The underside of a centrifuge's lid closes the chamber and lets in its air. Places are in mm from the rotor's axis (front at −y) and up from the deck.

- 1,500 a year; our injection tools are palm-sized.
- A steel plate lies above, its underside at z 20, with 1 mm of adhesive foam between. Its middle opening is 124 across.
- The bowl's gasket, radius 235 to 257, is 18.3 high and must be pressed down 2.
- Resting bottle caps reach z 2, at radius 99 to 161. As they swing out, they rise to z 6.
- The lid's cover is 541 wide inside at z 3, its rear at y 269. Its front slopes: inside, at z 5.7, it is at y −310.2, and at y −330.4 over the middle 436.
- Through the liner pass strikers, 26 × 4, at (±215, −274), and spring tabs, 14 × 4, at (±215, 206). Hinges fill x 172 to 217 behind y 249.
- The lid turns 65° about y 260, z 44.
- Users look down the axis through a 24 mm port.
- Spray must run back into the bowl, 480 across. Cleaning is with 70% ethanol.

This is one wide, shallow dish, too large for our injection tools, so it is thermoformed from 3 mm ABS sheet, which draws down to about 2.7 mm, and trimmed on five axes.

Its flat outer part has its upper face at z 19, against the foam. The underside is then at 16.3 and presses the 18.3 mm gasket by 2 mm, with the steel plate behind most of it.

Inside the gasket the dish dips to a ring whose underside is 3.8 mm above the deck. The surface between falls gently outward, so drops run to this ring and fall into the bowl. Over the resting bottle caps the underside is more than 10 mm clear, and about 7 mm as they swing.

The middle rises as a cone through the plate's opening. Nine holes in its flank let in air, and a 24 mm hole at the top keeps the view free.

The rim ends in a flange, 538.2 mm wide, that lies inside the cover with about 1 mm all round at its upper edge. A plastic cover of this width can be 1 mm out, and a flange 540.2 mm wide would have only about 0.1 mm a side. At the rear it is cut away over 300 mm, because it would strike the gasket as the lid opens. Further cut-outs clear strikers, spring tabs and hinges.

The part in FreeCAD (millimetres):

```python
"""Lid liner."""

import math
import FreeCAD as App
import Part
from FreeCAD import Vector

LINER_T = 2.7
LID_GAP = 3
LID_DRAFT = 4
LID_REAR = 272
LINER_TOP, LINER_RIM = 19, [(212, -323, 10), (212, -304, 6), (264, -304, 14), (264, 263, 14)]
LINER_EDGE = [(217, -329.3, 8), (217, -309.2, 4), (269.1, -309.2, 10), (269.1, 268.1, 18.5)]  # the flange is trimmed to lie 1 mm inside the lid's cover, which varies
DISH = [(240, LINER_TOP), (229, LINER_TOP, 5), (224, 6.5, 3), (212, 6.5, 6), (196, 14, 12), (58, 18.5, 6), (20, 45, 6), (-5, 45)]
PETAL, PETALS, SIGHT_D = [(25, -5.5, 3), (54, -15.5, 6), (54, 15.5, 6), (25, 5.5, 3)], 9, 24
LUG_X = 215  # the plane of strikers, hinge arms and gas springs
STRIKER_Y = -274
STRIKER_W = 26
HINGE_X = 192.5
HINGE_NOTCH = (56, 120)
SPRING_Y = 206
SIDES = (-1, 1)
Z_AXIS = Vector(0, 0, 1)


def outline(corners, inset=0, z=0):
    """A polygon whose corners are (u, v) or (u, v, radius), counter-clockwise, as a wire at height z."""
    points = [Vector(c[0], c[1], z) for c in corners]
    bends = []
    for i, corner in enumerate(corners):
        before = (points[i] - points[i - 1]).normalize()
        after = (points[(i + 1) % len(points)] - points[i]).normalize()
        point = points[i] + Z_AXIS.cross(before + after) * (inset / (1 + before.dot(after)))
        if len(corner) == 2:
            bends.append((point,))
            continue
        # an inset tightens the outer corners and widens the inner ones
        radius = corner[2] - inset if before.cross(after).z > 0 else corner[2] + inset
        half = before.getAngle(after) / 2
        reach = radius * math.tan(half)
        middle = point + (after - before).normalize() * (radius / math.cos(half) - radius)
        bends.append((point - before * reach, middle, point + after * reach))

    edges = []
    for i, bend in enumerate(bends):
        edges.append(Part.LineSegment(bends[i - 1][-1], bend[0]).toShape())
        if len(bend) == 3:
            edges.append(Part.Arc(*bend).toShape())
    return Part.Wire(edges)


def mirrored(corners):
    """The right half of a polygon, and then its left half."""
    return corners + [(-u, *rest) for u, *rest in reversed(corners)]


def drafted(plan, inset, top):
    """A plan, given at the lid's lower edge, drawn up with the lid's draft."""
    slope = math.tan(math.radians(LID_DRAFT))
    wires = [outline(plan, inset + (z - LID_GAP) * slope, z) for z in (-10, top)]
    return Part.makeLoft(wires, True, True)


def liner_form(inset):
    """The solid under the liner's upper face, or under its lower face."""
    top = LINER_TOP - inset
    form = drafted(mirrored(LINER_RIM), inset, top)
    form = form.makeFillet(6 - inset, [e for e in form.Edges if e.CenterOfMass.z > top - 0.1])
    form = form.cut(Part.makeCylinder(236, 100, Vector(0, 0, -50)))

    profile = Part.Face(outline([*DISH, (-5, -20), (240, -20)], inset))
    profile = profile.common(Part.makePlane(236, 80, Vector(0, -10, 0))).Faces[0]
    profile.rotate(Vector(0, 0, 0), Vector(1, 0, 0), 90)
    dish = profile.revolve(Vector(0, 0, 0), Z_AXIS, 360)

    flange = Part.makeBox(620, 680, 30, Vector(-310, -370, LID_GAP + LINER_T - inset - 30))
    return form.fuse(dish).removeSplitter().fuse(flange).removeSplitter()


LINER_CUTS = [((0, LID_REAR), (300, 32))]  # middle and size: at the gasket, the strikers, the springs and the hinges
LINER_CUTS += [((s * x, y), size) for s in SIDES for x, y, size in ((LUG_X, STRIKER_Y, (7, STRIKER_W + 5)), (LUG_X, SPRING_Y, (7, 24)), (HINGE_X, LID_REAR, (HINGE_NOTCH[0], 56)))]

liner = liner_form(0).cut(liner_form(LINER_T))
liner = liner.common(Part.Face(outline(mirrored(LINER_EDGE))).extrude(Vector(0, 0, 60)))

cuts = [Part.makeCylinder(SIGHT_D / 2, 60)]
petal = Part.Face(outline(PETAL)).extrude(Vector(0, 0, 60))
for i in range(PETALS):
    cuts.append(petal.rotated(Vector(0, 0, 0), Z_AXIS, 90 + i * 360 / PETALS))
for (x, y), (width, depth) in LINER_CUTS:
    u, v = width / 2, depth / 2
    corners = [(x - u, y - v, 3), (x + u, y - v, 3), (x + u, y + v, 3), (x - u, y + v, 3)]
    cuts.append(Part.Face(outline(corners)).extrude(Vector(0, 0, 60)))

result = liner.cut(cuts).removeSplitter()
Part.show(result)
```
